Steel service covers of up to 6.5 kg close hatches in an upright 2 mm wall, and each should hang by itself on two of these while somebody works its knobs; with four covers per air conditioner that makes 2,400 a year. Taking the cover's rear face as zero, the wall lies 4 to 6 mm behind it when the knobs are tight and 6 to 8 mm behind before that, because a foam seal pushes the cover off; the hook bears on the lower edge of an opening at least 51 mm wide and 30 mm high, with 5 mm corner radii, and has at least 20 mm of bare cover above that edge to sit on. On two of the four covers, which are 180 mm high, that edge lies 60 mm below the cover's middle, with 30 mm of cover and foam below it. The cover must lift off by hand with a short upward move, in dry air.

The hook is a Z-shaped strip: a 20 mm foot spot-welded to the cover, a step that lies on the wall's edge, and a lip that drops 6 mm behind it. Lifting the cover a little over 6 mm frees it.

The lip's face is 11 mm behind the cover. That leaves 5 mm behind the wall with the knobs tight, and still 3 mm when the foam holds the cover off. The step is flat wherever the wall can lie while the cover is upright.

The two covers that are hooked below their middle are top-heavy and lean out once their knobs are loose. The wall's rear corner then sits in the lip's bend, the 30 mm of cover below the edge rests on the foam, and the cover stays there, about 5° or more out of upright. A hand has to press it back to start the knobs.

I make it 40 mm wide, because the corner radii leave 41 mm of straight edge. In 1.5 mm galvanised steel, 32 N at 7.25 mm gives about 15 N/mm². It is laser-cut and bent twice, with a narrow die for the short lip.

CAD program (OpenSCAD, mm):

```openscad
// Cover hook. Its step lies on the wall's edge and its lip behind the wall.
//
// Y points up and Z to the front; the cover's rear face is at z = 0.

$fn = 96;

T = 2;
THIN = 1.5;
STANDOFF_L = 6;
COVER_GAP = STANDOFF_L - T;
HOOK_W = 40;
HOOK_LIP = 6;

step = -COVER_GAP - T - 5; // front face of the lip, toward the wall

// centres of the two bends
top_bend = [2 * THIN, -2 * THIN];
lip_bend = [-THIN, step + THIN];

function arc(c, r, from, to, n = $fn / 4) =
    [for (i = [0 : n]) let (a = from + (to - from) * i / n) c + r * [cos(a), sin(a)]];

module profile() {
    polygon(concat(
        [[20, 0]],
        arc(top_bend, 2 * THIN, 90, 180), // outside
        arc(lip_bend, THIN, 0, -90),      // inside
        [[-HOOK_LIP, step], [-HOOK_LIP, step - THIN]],
        arc(lip_bend, 2 * THIN, -90, 0),  // outside
        arc(top_bend, THIN, 180, 90),     // inside
        [[20, -THIN]]
    ));
}

rotate([90, 0, 90])
    linear_extrude(height = HOOK_W, center = true)
        profile();
```
